A satellite receiver, 22 × 22 × 6 mm and 8 g, has to face the open sky at the very tail of a drone. Its tray fits between two ears, each 3 mm thick and 42 mm apart, behind a cross wall whose rear face is the datum. Two 2.9 × 13 mm tapping screws come through each ear, 5 and 16 mm behind the datum and 6 and 9 mm above the body's bottom plate. The receiver's lead runs forward through an opening in the wall, 12 mm wide and reaching 15 mm above that plate. The tail may brush the ground in a bad landing. One for each of 400 aircraft a year.

The receiver weighs 8 g, so screws and knocks shape this part, not load. It is printed in PA12 for 400 a year.

At 41.7 mm wide it slides between the ears with 0.15 mm to spare on each side. The screws reach 10 mm past the ears, so solid blocks 12 mm thick stand at both sides, with 2.3 mm pilot holes. Between and above them the tray is hollow, which saves weight and gives the lead its way forward.

The receiver lies on foam tape in a 22.6 mm square pocket, 3 mm deep. Half its height stands proud, so no rim shades it. The floor under it is 2 mm thick, with an 8 mm hole for the lead. The underside slopes up toward the rear, so that the tail slides over the ground instead of catching. The hollow above the blocks ends 25 mm behind the datum, which leaves 2 mm of wall along its lower rear edge. Run back to 27 mm, it would leave only 0.45 mm there, too thin to print soundly or to take a knock.

The model, in CadQuery:

```python
"""Satellite tray, in the aircraft's axes: Y runs to the tail, Z up. The cross wall's rear face is at Y = 144, the bottom plate's upper face at Z = 13."""

import cadquery as cq

PLATE_T = 4
BOTTOM_Z = 9
ARM_Z = BOTTOM_Z + PLATE_T
TAPPING_PILOT = 2.3
TAPPING_DEPTH = 12
PRINT_PLAY = 0.3
TAIL_HALF = 24
TAIL_WALL = 3
TAIL_SCREWS = [(149, 19), (160, 22)]
TRAY_FRONT = 144
TRAY_SIDE = [(TRAY_FRONT + 0.3, ARM_Z + 0.5), (153, ARM_Z + 0.5), (167.5, 20.5), (176, 32), (173.5, 39), (TRAY_FRONT + 0.3, 39)]
TRAY_WALL = 2
TRAY_HOLLOW = 25  # how far the upper hollow runs back: it leaves 2 mm of wall at the sloping underside
GPS_SIZE, GPS_AT = (22, 22, 6), (0, 160, 36)
ABOVE = (True, True, False)


def block(xs, ys, zs):
    """A box between two values on each axis."""
    (x0, x1), (y0, y1), (z0, z1) = sorted(xs), sorted(ys), sorted(zs)
    return cq.Workplane("XY", origin=(x0, y0, z0)).box(x1 - x0, y1 - y0, z1 - z0, centered=False)


half, (x, y, z) = TAIL_HALF - TAIL_WALL - PRINT_PLAY / 2, GPS_AT

gps_pocket = cq.Workplane("XY", origin=GPS_AT).box(
    GPS_SIZE[0] + 2 * PRINT_PLAY, GPS_SIZE[1] + 2 * PRINT_PLAY, GPS_SIZE[2], centered=ABOVE
)
gps_hole = cq.Workplane("XY", origin=(x, y - 5, z)).circle(4).extrude(-3)
screw_holes = cq.Workplane("YZ").pushPoints(TAIL_SCREWS).circle(TAPPING_PILOT / 2).extrude(half, both=True)

result = (
    cq.Workplane("YZ")
    .polyline(TRAY_SIDE)
    .close()
    .extrude(half, both=True)
    .cut(gps_pocket)
    .cut(block((TAPPING_DEPTH - half, half - TAPPING_DEPTH), (TRAY_FRONT, y), (ARM_Z, z - 2)))
    .cut(block((TRAY_WALL - half, half - TRAY_WALL), (TRAY_FRONT, TRAY_FRONT + TRAY_HOLLOW), (TAIL_SCREWS[1][1] + 4, z - TRAY_WALL)))
    .cut(gps_hole)
    .cut(screw_holes)
)
```
